A door closer's power screw makes 20 turns between lowest and highest setting. The pointer must show the setting on a dial in less than one turn.

- It is driven by an eccentric on the screw: 14 mm in diameter, 0.6 mm off centre.
- Round it the fixed dial has 25 round teeth of 1.2 mm radius, centred on an 18.5 mm radius.
- It lies between the dial's floor and the eccentric's 18 mm flange, 2.3 mm apart.
- Ticks stand outside the teeth at 0, 30, 75, 120, 195 and 300°. The mark must be readable beside the flange.
- Eccentric and dial are acetal. There is no load but friction.
- Indoors and out, -35 to +49 °C, under a cover. Quantity: 200,000 a year.

Twenty turns have to become 300°, which is 15° per turn. A wheel with one lobe fewer than the dial's 25 teeth does this directly: each turn of the eccentric rolls it back by one of its 24 lobes.

The edge is the cycloidal path that the teeth take round the wheel, set 0.15 mm clear of them. The lobes are 1.2 mm high, twice the throw. With the 14.2 mm bore's clearance, the slack is about 1° either way, against 30° between the closest ticks.

At 2.1 mm thick the wheel has 0.2 mm of end play. A sunk arrow, 0.5 mm deep, runs from 10 to 15.5 mm radius. Even at the eccentric's near side it starts at 9.4 mm, outside the flange.

It is injection moulded in coloured ABS, a different plastic from the acetal that it rubs on. The gate lies opposite the arrow, so no scar touches a lobe.

The part in CadQuery (millimetres):

```python
"""Pointer. A cycloidal wheel with an arrow: its edge keeps clear of the path that the dial's teeth take round it."""

import math

import cadquery as cq

LOBES, RING_R, TOOTH_R, THROW, DIAL_PLAY = 24, 18.5, 1.2, 0.6, 0.15
POINTER_T = 2.1
ECCENTRIC_D = 14


def ray(length, angle):
    return cq.Vector(length * math.cos(math.radians(angle)), length * math.sin(math.radians(angle)), 0)


def edge(a):
    normal = (ray(RING_R, a) - ray(THROW * (LOBES + 1), (LOBES + 1) * a)).normalized()
    return ray(RING_R, a) - ray(THROW, (LOBES + 1) * a) - normal * (TOOTH_R + DIAL_PLAY)


outline = cq.Workplane("XY")
for lobe in range(LOBES):
    outline = outline.spline([edge((lobe + k / 16) * 360 / LOBES) for k in range(17)])

wheel = outline.wire().moveTo(0, 0).circle(ECCENTRIC_D / 2 + 0.1).extrude(POINTER_T)

arrow = (
    cq.Workplane("XY")
    .workplane(offset=POINTER_T)
    .polyline([(10, -2.5), (15.5, 0), (10, 2.5)])
    .close()
    .extrude(-0.5)
)

result = wheel.cut(arrow)
```
